Please design the upright that carries the signal lamps of a wafer prober above its screen, where operators see them across the room.

Heights are from the floor of the socket in which it stands:

- The socket's bore is 22.3 mm across and 46 mm deep, with a 16 mm cable hole in its floor. An M4 set screw presses from the side at 24 mm.
- The lamp unit has a bore of 22.3 mm, 20 mm deep, with an M4 set screw 10 mm above its underside. It weighs 0.35 kg and is 254 mm tall.
- The tilting screen reaches up to 280 mm. Keep the lamp unit's underside at least 40 mm above that, but below 370 mm.

The lamps' cable runs up inside, with a plug that just passes the 16 mm hole. Allow for a 30 N push at the lamp unit's mid-height. It stands in view, indoors, and is wiped with alcohol. Quantity: 150 a year.

Both ends are plain bores with set screws, so a straight length of tube does the job with no machining beyond the saw cuts. Stock tube of 22.225 mm slides into the 22.3 mm bores only if it is close to size: the usual tolerance of about ±0.13 mm allows 22.355 mm, which would not enter. The order must therefore limit the polished tube to 22.27 mm across.

The length is 351 mm: 20 mm sits in the lamp unit, whose underside then stands at 331 mm, 51 mm above the screen's highest point.

With a 1.5 mm wall the inside is 19.2 mm, so any plug that passes the socket's 16 mm hole also passes here. The push acts 331 + 127 - 46 = 412 mm above the socket's mouth. That gives 30 x 412 = 12,400 N mm on a section modulus of 474 mm³, or 26 MPa, far below the yield of stainless steel 304.

Stainless steel needs no coating that the set screws could break or alcohol attack. It is polished because it stands in view.

CAD program (CadQuery, mm):

```python
"""Tower pole."""

import cadquery as cq

POLE_D = 22.225
POLE_L = 351
POLE_WALL = 1.5

result = (
    cq.Workplane("XY")
    .circle(POLE_D / 2)
    .circle(POLE_D / 2 - POLE_WALL)
    .extrude(POLE_L)
)
```
